- Job: the left thigh of a 2.5 kg walking robot. It links the hip's yaw bearing block to the knee and houses the yaw and knee motors, which go in from the ends; the yaw motor stands out at the back. Two a year.
- Datum: hip roll axis on the yaw axis; x outboard, y back, z up, in mm. Knee axis along x at y = 0, z = -187, centred on x = -12.5.
- Yaw block: front face at y = -18, M2.5 threads at x = ±8, z = -72.5 and -81; one more in its outboard side at y = -14.3, z = -76.8.
- Knee motor holder: front face at y = -18, threads at x = 3 and -28, z = -153.
- Knee hinge straps: on faces at x = 12.5 and -37.5; M2 screws 28 and 38 above the knee, 6.5 apart; 2.5 dowels 25 and 39 above.
- Shank: 50 wide, 46 inside. Its side walls must stop the knee at -1° and 101°, against 4 and 7.7 N m. Straight, its shoulders lie 12 above the knee; fully bent, its rear edges slope from 22.3 above the knee at y = 10 to 27.2 at y = 19.2.
- Motor leads are tied to the rear wall, two on its inside and one on its outside. The knee should look covered in front.

The strap faces are 50 mm apart and the front mounting face is at y = -18, so a 50 × 40 × 2 mm tube of 6061-T6 supplies every wall. It is sawn to 150 mm and milled from four sides. Stress does not set the 2 mm wall. The M2 strap screws do, since they need one diameter of thread.

The back is open above and below a 23 mm band, so that the yaw motor can stand out and the leads can go in. The band has two holes for a cable tie.

At the knee the side walls are the stops. Their front ends are square, 12 mm above the axis, and meet the shank when straight. Their rear ends slope to match its edges when bent. There 7.7 N m acts at about 25 mm, or 310 N, spread along some 10 mm of each wall.

The front wall runs on 32 mm below the axis as a tongue that covers the joint. It is 39 mm wide and clears the shank's walls by 3.5 mm on each side. The inner top corner is cut off at a slope.

The part in FreeCAD (millimetres):

```python
"""Thigh left."""

import FreeCAD as App
import Part
from FreeCAD import Vector

THIGH = 187                      # hip roll axis to knee
KNEE_IN = 12.5                   # the knee lies inboard of the hip
SHANK_BACK = 3                   # the shank lies behind the knee axis, so that the thigh's tongue covers it without touching
RANGES = {"hip pitch": (-90, 20), "hip roll": (-25, 25), "hip yaw": (-30, 30), "knee": (0, 100),
          "ankle roll": (-25, 25), "ankle pitch": (-30, 30), "torso pitch": (-20, 20), "torso roll": (-20, 20)}
OVERRUN = 1                      # each leg joint with a push rod meets a metal stop this far past its range, 5 degrees or more short of a dead centre
M2 = 2
M25_CLEAR = 2.9
M25_SINK = 5.6
GRIP = 0.02
DOWEL_D = 2.5
DOWEL_SLIP = DOWEL_D + GRIP
STRAP_ROWS = (28, 38)
STRAP_GAUGE = 6.5
STRAP_DOWELS = ((25, 0), (39, 0))
TUBE_W, TUBE_D, WALL = 50, 40, 2
HALF_W, HALF_D = TUBE_W / 2, TUBE_D / 2
THIGH_TOP, THIGH_CUT, THIGH_TOP_W = -69, 27, 26
THIGH_ROWS, THIGH_GAUGE, THIGH_SIDE_SCREW = (-72.5, -81), 16, (-14.3, -76.8)
THIGH_NOTCH, KNEE_LAND, TONGUE_END, THIGH_TONGUE_W = 12, 10, 32, 39
KNEE_STOP_Y = -12                # in front of this, the ends of the thigh's side walls are square, and stop the straight knee
THIGH_BAND = (42, 65)            # what is left of the rear wall, above the knee
FACE_HOLE_Z, FACE_HOLE_GAUGE = 34, 31
SHANK_SLOPE = ((HALF_D + SHANK_BACK, -24), (14.4, 4.1))      # rear edge of the shank's side walls, about the knee
TIE_X = -21
TIE_Z = -136
TIE_GAUGE = 7.6
TIE_HOLE = 3
X, Y, Z = Vector(1, 0, 0), Vector(0, 1, 0), Vector(0, 0, 1)


def side(x):
    """Sketch plane across x, drawn in (y, z); it extrudes toward +x."""
    return App.Placement(Vector(x, 0, 0), App.Rotation(Y, Z, X, "XYZ"))


def front(y):
    """Sketch plane across y, drawn in (x, z); it extrudes toward -y."""
    return App.Placement(Vector(0, y, 0), App.Rotation(X, Z, Y * -1, "XYZ"))


def outline(plane, depth, *points):
    """A polygon on a sketch plane, extruded; a third number rounds that corner."""
    corners = [Vector(p[0], p[1], 0) for p in points]
    prism = Part.Face(Part.makePolygon(corners + corners[:1])).extrude(Z * depth)
    for p, corner in zip(points, corners):
        if len(p) == 3:
            middle = corner + Z * (depth / 2)
            prism = prism.makeFillet(p[2], [e for e in prism.Edges if (e.CenterOfMass - middle).Length < 1e-4])
    prism.Placement = plane
    return prism


def holes(points, out, d, depth, sink=0):
    """Holes from points on a face that looks along `out`, with a 90 degree sink of that diameter."""
    tools = []
    for p in points:
        tools.append(Part.makeCylinder(d / 2, depth, Vector(p), out * -1))
        if sink:
            tools.append(Part.makeCone(sink / 2, d / 2, (sink - d) / 2, Vector(p), out * -1))
    return tools


def strap_holes():
    return [(row, i * STRAP_GAUGE / 2) for row in STRAP_ROWS for i in (-1, 1)]


def on_wall(centre, out, along, points):
    """A hole pattern laid on a wall, its first number along `along`."""
    return [Vector(centre) + along * a + out.cross(along) * b for a, b in points]


def strap_seat(centre, out, along, d=M2):
    return (holes(on_wall(centre, out, along, strap_holes()), out, d, WALL)
            + holes(on_wall(centre, out, along, STRAP_DOWELS), out, DOWEL_SLIP, WALL))


def box_tube(base, width, depth, length):
    tube = Part.makeBox(width, depth, length, base - Vector(width / 2, depth / 2, 0))
    bore = Part.makeBox(width - 2 * WALL, depth - 2 * WALL, length,
                        base - Vector(width / 2 - WALL, depth / 2 - WALL, 0))
    return tube.cut(bore)


def yaw_block_screws():
    return [(i * THIGH_GAUGE / 2, -HALF_D, z) for z in THIGH_ROWS for i in (-1, 1)]


def knee_holder_screws():
    return [(i * FACE_HOLE_GAUGE / 2 - KNEE_IN, -HALF_D, FACE_HOLE_Z - THIGH) for i in (-1, 1)]


def knee_land():
    """Where the rear edge of the shank's side walls lies on the thigh's, with the knee at its stop: two points about the knee."""
    turn = App.Rotation(Z, RANGES["knee"][1] + OVERRUN)
    corner, eye = (turn.multVec(Vector(y, z, 0)) for y, z in SHANK_SLOPE)
    slope = (corner.y - eye.y) / (corner.x - eye.x)
    return [(y, corner.y + (y - corner.x) * slope) for y in (HALF_D, HALF_D - KNEE_LAND)]


outer, inner, end = HALF_W - KNEE_IN, -HALF_W - KNEE_IN, -THIGH - TONGUE_END
notch = THIGH_NOTCH - THIGH
thigh = box_tube(Vector(-KNEE_IN, 0, end), TUBE_W, TUBE_D, THIGH_TOP - end)

# inner top corner
thigh = thigh.cut(outline(front(HALF_D), TUBE_D,
                          (outer - THIGH_TOP_W, THIGH_TOP), (inner, THIGH_TOP), (inner, THIGH_TOP - THIGH_CUT)))

# everything behind the tongue; the side walls' ends stop the knee, bent and straight
thigh = thigh.cut(outline(side(inner), TUBE_W,
                          (WALL - HALF_D, end), (HALF_D, end), *[(y, z - THIGH) for y, z in knee_land()],
                          (KNEE_STOP_Y, notch), (WALL - HALF_D, notch)))

for i in (-1, 1):                # the tongue passes between the shank's side walls
    edge = i * THIGH_TONGUE_W / 2 - KNEE_IN
    thigh = thigh.cut(outline(front(WALL - HALF_D), WALL,
                              (edge, end), (edge, notch, 1.6), (edge + i * HALF_W, notch), (edge + i * HALF_W, end)))

# open back for the servos and leads
for low, high in ((THIGH_BAND[1] - THIGH, 0), (end, THIGH_BAND[0] - THIGH)):
    left, right = inner + WALL, outer - WALL
    thigh = thigh.cut(outline(front(HALF_D), WALL,
                              (left, low, 4.2), (right, low, 4.2), (right, high, 4.2), (left, high, 4.2)))

drills = holes(yaw_block_screws() + knee_holder_screws(), Y * -1, M25_CLEAR, WALL)
drills += holes([(outer, *THIGH_SIDE_SCREW)], X, M25_CLEAR, WALL, M25_SINK)
drills += holes([(TIE_X + i * TIE_GAUGE / 2, HALF_D, TIE_Z) for i in (-1, 1)], Y, TIE_HOLE, WALL)
drills += strap_seat((outer, 0, -THIGH), X, Z)
drills += strap_seat((inner, 0, -THIGH), X * -1, Z)
for drill in drills:
    thigh = thigh.cut(drill)

result = thigh.removeSplitter()
Part.show(result)
```
